People in gloves carry a full wafer box, 80 N, by a handle on each side, with the box standing or lying on its back, door up. This one goes on the right; 100,000 a year, removable for service. From the box's middle plane, mid-height and the wafers' axis: the side wall lies 158 mm out, and two level fins stand on it to 173 mm, 55 mm above and 62 mm below mid-height, 2.5 mm thick at the rear and 3.7 mm in front. From 32 mm behind the axis to 82 mm ahead, each fin's edge has a lip 3 mm wide, pointing away from the other fin; its underside is 170 mm out at the rear and 168.8 mm in front. The lips have 8 mm notches centred 8 mm behind the axis (upper) and 36 mm ahead (lower). The handle slides on from behind. The box's rim reaches 195 mm.

Half the box is 40 N, in any direction, and the fins must take it without screws. The handle is a PC injection moulding, a hollow shell with 3 mm walls.

A slanting grip, about 21 mm wide at its underside and narrower outward, flares into a shoe over each fin. Under the grip fingers have 22 mm of depth and about 83 mm of length, less the rounded corners. The outside ends just inside the rim's 195 mm, so the handle adds no width.

In each shoe a claw runs under the lip, and two webs bear on the fin's back and edge, so the shoe is held from both sides. Another web meets the lip's rear end: it stops the handle when it is slid on, and carries the box when it is lifted door up.

Against sliding back, a spring finger 22 mm long puts a barb 0.9 mm into the lip's notch. Over 2.6 mm of width, 20 N a barb gives 20 / 2.3 = 9 MPa. Pressing the fingers toward the side wall frees the handle.

The part in CadQuery (millimetres):

```python
"""Right handle. Origin on the shoes' rims, at mid-height and level with the wafers' axis; x points away from the box, y down, z toward the door."""

import math
import cadquery as cq

DRAFT = 0.6
SLOPE = math.tan(math.radians(DRAFT))
PLAY = 0.25
AXIS_Z = 168  # the wafers' axis
DATUM_Y = 166.5  # plane of the feet of the load port's pins
FACE_Z = AXIS_Z + 166
LEDGE_Z = FACE_Z - 21  # the gasket's seat
RIM_LIP = (390, 329, 24)
OUTER_X = RIM_LIP[0] / 2
SIDE = [(123, 0, 15), (130.5, 73, 20), (157.5, 133, 30), (158.7, 250, 15), (167.5, 270, 15), (169.5, LEDGE_Z, 0)]  # x, z, radius
FIN_Y, FIN_X, FIN_T, FIN_END, LIP_X, LIP_END = (-55, 62), 173, 2.5, 135, 168.8, 250
HANDLE_IN, HANDLE_WALL, GRIP_X, GRIP_W, GRIP_Z = 159.5, 3, 180, 25, (186, 204)
SHOE_Y, SHOE_FRONT, SHOE_LEAN = [(-74, -45), (54, 90)], (210, 270), 0.02  # the two ends, which ride on the fins and narrow toward the back
HANDLE_ROWS = [  # x, inset and lean of the flanks, z of each shoe's tail, radius of the flares
    (157, 0, 4, 114, 110, 26), (166, 0.6, 4, 121, 113, 26), (174, 1.2, 5, 128, 117.5, 25), (182, 2, 9, 140, 124, 23),
    (188, 3.6, 24, 152, 134, 17), (192, 6.4, 48, 162, 145, 11), (194, 10, 75, 168, 158, 8)]
BARB_Z, BITE, FINGER_L, CLAW_L, KEEPER_Z = (160, 204), 0.9, 22, 25, [(144, 199), (150, 243)]  # what holds a shoe on its fin


def fin_face(fin, z, out=0):
    """y of a side fin's outer face, or of what stands out from it; along their lips the two fins thicken toward the door."""
    return FIN_Y[fin] + (2 * fin - 1) * (1.5 + out + (min(z, LIP_END) - FIN_END) * SLOPE)


def fin_back(fin, out=0):
    """y of a side fin's inner face, or of what stands out from it."""
    return fin_face(fin, FIN_END, -FIN_T - out)


def lip_face(z):
    return LIP_X + (LIP_END - z) * SLOPE


def drafted(axis, *rows):
    """A drafted block through rectangles: (place along the axis, from and to along each of the other two axes)."""
    def corner(at, u, v):
        return {"x": (at, u, v), "y": (u, at, v), "z": (u, v, at)}[axis]

    rims = [cq.Wire.makePolygon([corner(at, u0, v0), corner(at, u1, v0), corner(at, u1, v1), corner(at, u0, v1)], close=True) for at, u0, u1, v0, v1 in rows]
    return cq.Solid.makeLoft(rims, True)


def handle_body(wall):
    """A slanting grip that flares into a shoe at each end; with wall, its hollow, which is open toward the door."""
    (_, top_in), (low_in, _) = SHOE_Y
    slant, rims = (GRIP_Z[1] - GRIP_Z[0]) / (low_in - top_in), []
    for x, inset, lean, *tails, flare in HANDLE_ROWS:
        e = inset + wall * math.cos(math.radians(lean))
        r, corners = 11.5 - e, []
        for shoe, way in enumerate((-1, 1)):  # round each shoe from the grip's edge: y, z, radius
            inner, outer = (y + side * way * e for y, side in zip(SHOE_Y[shoe][::way], (1, -1)))
            middle, half = GRIP_Z[0] + (inner - top_in) * slant, GRIP_W / 2 - e
            tail, front = tails[shoe] + 1.3 * wall, SHOE_FRONT[shoe] + (10 if wall else -inset)
            outside = [(outer + way * (z - SHOE_FRONT[shoe]) * SHOE_LEAN, z, radius) for z, radius in ((tail, r), (front, r / 2))]
            corners += [(inner, middle - half, flare + wall / 2), (inner, tail, r), *outside, (inner, front, r / 2), (inner, middle + half, (flare if shoe else 4) + wall / 2)][::way]
        level = cq.Plane(origin=(x - wall * math.sin(math.radians(lean)) - GRIP_Z[0] * SLOPE, 0, 0), xDir=(0, 1, 0), normal=(1, 0, -SLOPE))
        rim = cq.Face.makeFromWires(cq.Wire.makePolygon([(y, z, 0) for y, z, _ in corners], close=True))
        for y, z, radius in corners:
            vertex = min(rim.Vertices(), key=lambda v: math.hypot(v.X - y, v.Y - z))
            rim = rim.fillet2D(radius, [vertex])
        rims.append(rim.outerWire().moved(level.location))
    return cq.Workplane(obj=cq.Solid.makeLoft(rims))


def handle_under():
    """What lies under a handle's rim: the side wall with its step, and the fingers' room."""
    (_, top_in), (low_in, _) = SHOE_Y
    under = (
        cq.Workplane("XZ")
        .polyline([(0, 0), (HANDLE_IN, 0), (HANDLE_IN, SIDE[3][1] - 3), (HANDLE_IN + 33, FACE_Z - 12), (0, FACE_Z - 12)])
        .close()
        .extrude(DATUM_Y, both=True)
    )
    arch = (
        cq.Workplane("XY")
        .polyline([(HANDLE_IN - 6, top_in + 2), (GRIP_X, top_in + 8), (GRIP_X, low_in - 8), (HANDLE_IN - 6, low_in - 2)])
        .close()
        .extrude(FACE_Z - 12)
        .edges("|Z and >X")
        .fillet(16)
    )
    return under.union(arch)


def bar(fin, *rows):
    """A bar along a fin: z, width, and depths under its lip."""
    return drafted("z", *[(z, lip_face(z) - low, lip_face(z) - high, fin_face(fin, z, 0.4), fin_face(fin, z, w)) for z, w, low, high in rows])


def web(z, *rows):
    """A web across a fin: x, and from and to along y."""
    return drafted("x", *[(x, y0, y1, z - t, z + t) for x, y0, y1 in rows for t in [1 + (x - HANDLE_IN) * SLOPE]])


def handle_hollow():
    """The hollow, less what holds each shoe on its fin."""
    hollow = handle_body(HANDLE_WALL)
    for fin, barb_z in enumerate(BARB_Z):
        # A claw under the lip, and a spring finger whose barb rises into the lip's notch
        tip = barb_z - 4 + PLAY
        hollow = hollow.cut(bar(fin, (tip + FINGER_L, 30, 3.1, 0.1), (tip + FINGER_L + CLAW_L, 30, 3.1, 0.1)))
        hollow = hollow.cut(bar(fin, (tip, 5.5, 2.6, -BITE), (tip + 1.5, 5.5, 2.6, -BITE), (tip + 6, 5.5, 2.6, 0.1), (tip + FINGER_L + 1, 5.5, 2.6, 0.1)))
        for z in KEEPER_Z[fin]:  # webs that bear on the fin's back and on its edge
            hollow = hollow.cut(web(z, (HANDLE_IN + 3, fin_back(fin, 12), fin_back(fin, 0.4)), (OUTER_X, fin_back(fin, 12), fin_back(fin, 0.1))))
            hollow = hollow.cut(web(z, (FIN_X + 0.15, fin_back(fin, 1), fin_face(fin, barb_z, -0.3)), (OUTER_X, fin_back(fin, 1), fin_face(fin, barb_z))))
        hollow = hollow.cut(web(FIN_END - 0.3, (LIP_X, fin_face(fin, FIN_END, 0.6), fin_face(fin, FIN_END, 30)), (OUTER_X, fin_face(fin, FIN_END, 0.3), fin_face(fin, FIN_END, 30))))  # stops on the lip's end
    return hollow


handle = handle_body(0).cut(handle_hollow()).cut(handle_under())

result = handle.translate((-HANDLE_IN, 0, -AXIS_Z))
```
